- Turns a servo motor's rotor, drives the load and takes the encoder along. Datum: the load end's tip; distances run rearward.
- Load: plain end, 16 h6, 30 mm long.
- Front bearing: bore 20 mm, inner ring 28.6 mm outside, from 38 to 52 mm, with a DIN 471 circlip (20 x 1.2) ahead of it. The shaft enters it from behind.
- Rotor core with its end plates: bore 22 mm, from 63 to 116 mm, fitted from the rear.
- Rear bearing: bore 15 mm, inner ring 21.4 mm outside, from 125.3 to 136.3 mm.
- Encoder coupling: takes a dog 4 mm wide from 139 to 142 mm, reaching 6 mm to one side of the axis and 3.5 mm to the other.
- At the tip: 490 N across, 98 N along. Torque 8.92 N m at the peak; 3000 rpm at most.
- Yearly need: 30,000.

Every seat is round and on one axis, so the shaft is turned from C45 bar and its seats are ground between centres. The bending stress is highest where the 16 mm end meets its shoulder: 490 × 30 / 402 = 37 MPa. Peak torque adds 11 MPa of shear. C45 needs no hardening for that.

The diameters fall from a 25 mm collar toward both ends, so each part slides freely up to its own seat. The 19.9 mm nose passes the front bearing's bore, and the 19 mm neck passes the core's. Collar and neck are also the bearings' shoulders; both stay below the inner rings' outside, so they touch only the turning ring.

The core's seat is 22.04 mm, a press fit of 0.04 mm, and is knurled. The tail's dog is milled short at one end, so that the encoder couples in one position only. Lead-ins are 0.5 mm.

The model, in CadQuery:

```python
"""Shaft. z runs rearward along its axis; z = 0 lies 40 mm behind the load end's tip."""

import math
import cadquery as cq

DRAFT = 1  # outside faces of castings and mouldings
LEAD_IN = 0.5
PRESS = 0.04  # of the rotor's parts on the shaft's knurl
BEARING_PRESS = 0.01
FRONT_L = 26
FRAME_AT, FRAME_L = FRONT_L, 44.5
REAR_AT, REAR_L = FRAME_AT + FRAME_L, 30.5
REAR_WALL = 3
HOUSING_AT = REAR_AT + REAR_L
FRONT_BEARING = (20, 47, 14, 28.6)  # 6204
REAR_BEARING = (15, 35, 11, 21.4)  # 6202
FRONT_BEARING_AT = -2
FRONT_SHOULDER_AT = FRONT_BEARING_AT + FRONT_BEARING[2]
REAR_WAVE = (29, 34.6, 0.4, 1.7)  # bore, outside, sheet, working height
REAR_FLOOR_AT = HOUSING_AT - REAR_WALL
REAR_BEARING_AT = REAR_FLOOR_AT - REAR_WAVE[3] - REAR_BEARING[2]
CIRCLIP_SLOT = 1.3
CIRCLIP_GROOVE_D = 19
LAYERS = 90
SHEET = 0.5
STACK_AT, STACK_L = 27, LAYERS * SHEET
PLATE_T = 4
SHAFT_D, SHAFT_OUT, SHAFT_END_L = 16, 40, 30  # h6
NOSE_D, COLLAR_D, CORE_SEAT_D, NECK_D, TAIL_D = 19.9, 25, 22, 19, 12
COLLAR_END_AT = STACK_AT - PLATE_T
CORE_END_AT = STACK_AT + STACK_L + PLATE_T
TAIL_END_AT = 99
FRONT_CENTRE_D, REAR_CENTRE_D = 3.5, 2  # 60 degree centre holes
DOG_W = 4
DOG_L = 3
DOG_END = 3.5


def slope(length, angle=DRAFT):
    return length * math.tan(math.radians(angle))


def half_section(points):
    """A section to revolve about z, from (diameter, z) points."""
    return cq.Workplane("XZ").polyline([(d / 2, z) for d, z in points]).close()


REAR_SEAT_END_AT = REAR_BEARING_AT + REAR_BEARING[2]
CIRCLIP_AT = FRONT_BEARING_AT - CIRCLIP_SLOT
FRONT_SEAT_D, REAR_SEAT_D = FRONT_BEARING[0] + BEARING_PRESS, REAR_BEARING[0] + BEARING_PRESS
SHAFT_STEPS = [  # diameter, from, to
    (SHAFT_D, -SHAFT_OUT, SHAFT_END_L - SHAFT_OUT), (NOSE_D, SHAFT_END_L - SHAFT_OUT, FRONT_BEARING_AT), (FRONT_SEAT_D, FRONT_BEARING_AT, FRONT_SHOULDER_AT),
    (COLLAR_D, FRONT_SHOULDER_AT, COLLAR_END_AT), (CORE_SEAT_D + PRESS, COLLAR_END_AT, CORE_END_AT), (NECK_D, CORE_END_AT, REAR_BEARING_AT),
    (REAR_SEAT_D, REAR_BEARING_AT, REAR_SEAT_END_AT), (TAIL_D, REAR_SEAT_END_AT, TAIL_END_AT + DOG_L)]


def dog_flats():
    """What is milled away to leave a dog along x, from z = 0 up, with its lead-in."""
    dog = (
        cq.Workplane("XY")
        .box(2 * TAIL_D, DOG_W, DOG_L, centered=(False, True, False))
        .faces(">Z").edges().chamfer(LEAD_IN)
        .translate((DOG_END - 2 * TAIL_D, 0, 0))
    )
    return cq.Workplane("XY").circle(TAIL_D).extrude(DOG_L).cut(dog)


def centre_depth(d):
    return slope(d / 2, 60)


outline = [(d, z) for d, start, end in SHAFT_STEPS for z in (start, end)]
ends = [(SHAFT_D, -SHAFT_OUT), SHAFT_STEPS[1][:2], (COLLAR_D, FRONT_SHOULDER_AT), *[(d, end) for d, _, end in SHAFT_STEPS[4:]]]
shaft = (
    half_section([(0, -SHAFT_OUT), *outline, (0, TAIL_END_AT + DOG_L)])
    .revolve(360, (0, 0), (0, 1))
    .edges("%CIRCLE")
    .filter(lambda e: any(abs(2 * e.radius() - d) + abs(e.Center().z - z) < 0.001 for d, z in ends))
    .chamfer(LEAD_IN)
)
circlip_groove = (
    cq.Workplane("XY", origin=(0, 0, CIRCLIP_AT))
    .circle(COLLAR_D / 2)
    .circle(CIRCLIP_GROOVE_D / 2)
    .extrude(CIRCLIP_SLOT)
)
shaft = shaft.cut(circlip_groove).cut(dog_flats().translate((0, 0, TAIL_END_AT)))
for d, z, inward in ((FRONT_CENTRE_D, -SHAFT_OUT, 1), (REAR_CENTRE_D, TAIL_END_AT + DOG_L, -1)):
    centre = half_section([(0, z), (d, z), (0, z + inward * centre_depth(d))]).revolve(360, (0, 0), (0, 1))
    shaft = shaft.cut(centre)

result = shaft
```
